Two long covers close the belt rooms on a robot's forearm. Please design the seal between cover and arm; both sides take the same piece, so we need 120 a year.

The cover's rim is an oval: two half circles of 46 mm radius, their centres 364 mm apart. Measured from the front centre, the rim runs back along the arm. Its wall is 3.5 mm thick at the joint. Six M4 screws pass through bosses 11.5 mm across, which join the wall from inside, at 62, 217 and 362 mm back and 39.5 mm to either side of the centre line.

Both faces are milled flat. The room inside is dry, but gear grease is close by. Outside there is dust and the odd splash. Covers come off for belt service and go back on.

The joint is flat, and round the front end the rim runs about 270 mm from one screw to the next, so the seal has to be soft enough to close between them. I take 1 mm NBR sheet, which withstands grease, and let the screws squeeze it by 0.2 mm.

It follows the rim's outside edge. The band is 4.5 mm wide, 1 mm more than the wall, so the wall's inner edge stays on rubber if the piece lies slightly off.

At each screw the band grows into a pad of 11 mm, just inside the boss, with a 4.5 mm hole. The screws thus hold the gasket at its pads while the cover is fitted, and it needs no groove or glue. Round the front end the band hangs free, and on an upright cover it would sag off the rim by roughly 10 mm, so a few small dabs of grease stick it to the rim there until the screws are tight.

At 120 a year a cutting die isn't worth making. The outline is laser-cut from sheet.

The part in CadQuery (millimetres):

```python
"""Cover gasket."""

import cadquery as cq

CLEAR = {3: 3.4, 4: 4.5, 5: 5.5, 6: 6.6, 8: 9, 10: 11, 12: 13.5, 16: 18}


def grid(us, vs):
    return tuple((u, v) for u in us for v in vs)


COVER_BACK = -364
COVER_R = 46
GASKET_T = 1
COVER_SCREWS = grid((-362, -217, -62), (-39.5, 39.5))


def cover_outline(inset):
    width = 2 * (COVER_R - inset)
    return cq.Workplane("XY").center(COVER_BACK / 2, 0).slot2D(-COVER_BACK + width, width)


screws = cq.Workplane("XY").pushPoints(COVER_SCREWS)

result = (
    cover_outline(0)
    .extrude(GASKET_T)
    .cut(cover_outline(4.5).extrude(GASKET_T))
    .union(screws.circle(5.5).extrude(GASKET_T))
    .cut(screws.circle(CLEAR[4] / 2).extrude(GASKET_T))
)
```
